- One of a mirrored pair that swings a stowed panel open, once, on a lunar rover.
- It sits round a 5.2 mm arbor, between a fixed block and the panel's knuckle, whose faces are 21.5 mm apart. A wall runs 8 mm from the axis.
- Each end pushes on a 2 mm post, 9.1 mm from the axis: one in the block, one in the knuckle. Stowed, and seen from the block, the knuckle's post stands 113° clockwise from the block's.
- Seen from the block, the panel closes anticlockwise.
- The panel needs 300 N mm from the pair at the start, on Earth, and swings by up to 95.5°. Some torque must remain at the end.
- Vacuum; long storage while wound.
- Needed: 8 a year.

Half of 300 N mm is 150, and friction needs a margin, so I aim at about 180 N mm a spring. Stainless spring steel 301 needs no plating.

Wire of 1.2 mm, at 3.5 mm mean radius and 12.4 turns when wound, gives about 1.2 N mm a degree. Wound by 150° it delivers about 180 N mm; after 95.5° it still has about 65. The bending stress when wound is 32 × 180 / (π × 1.2³) = 1,060 MPa, high but fit for hard-drawn spring wire that works once.

Closing adds turns and shrinks the coil, so the wound size matters: 5.8 mm inside leaves 0.3 mm a side round the arbor. At 1.6 mm pitch when wound the coils don't rub, and the body is 21 mm long in its 21.5 mm gap. The left-hand winding makes closing tighten it. Straight 9.5 mm legs reach 2 mm past the posts' centres.

The model shows the spring as coiled, before the hinge winds it. Coiled to its wound shape it would give no torque in the stowed hinge, where the panel needs 150 N mm from it. So it is coiled 150° slacker: 12.375 − 150/360 = 11.96 turns. The wire keeps its length, which makes the mean radius 3.5 × 12.375 / 11.96 = 3.62 mm. A pitch of 1.66 mm keeps the body 21 mm long.

The model, in CadQuery:

```python
"""Left hand spring, drawn as coiled; the stowed hinge winds it by 150 degrees."""

import cadquery as cq

WOUND = dict(wire=1.2, r=3.5, pitch=1.6, turns=12.375, leg=9.5)  # as it sits in the stowed hinge
SPRING_WIND = 150
TURNS = WOUND["turns"] - SPRING_WIND / 360
SLACK = WOUND["turns"] / TURNS  # wire and body keep their lengths
SPRING = {**WOUND, "r": WOUND["r"] * SLACK, "pitch": WOUND["pitch"] * SLACK, "turns": TURNS}  # as coiled


def torsion_spring(wire, r, pitch, turns, leg, hand=1):
    """Coils about Z from (r, 0, 0), with a straight leg at each end."""
    coil = cq.Wire.makeHelix(pitch, pitch * turns, r)
    spring = cq.Workplane("XZ", origin=(r, 0, 0)).circle(wire / 2).sweep(coil, isFrenet=True)
    for face in spring.faces("%PLANE").vals():
        spring = spring.union(cq.Workplane(obj=cq.Solid.extrudeLinear(face, face.normalAt() * leg)))
    if hand < 0:
        spring = spring.mirror("XY")
    return spring


result = torsion_spring(**SPRING, hand=-1)
```
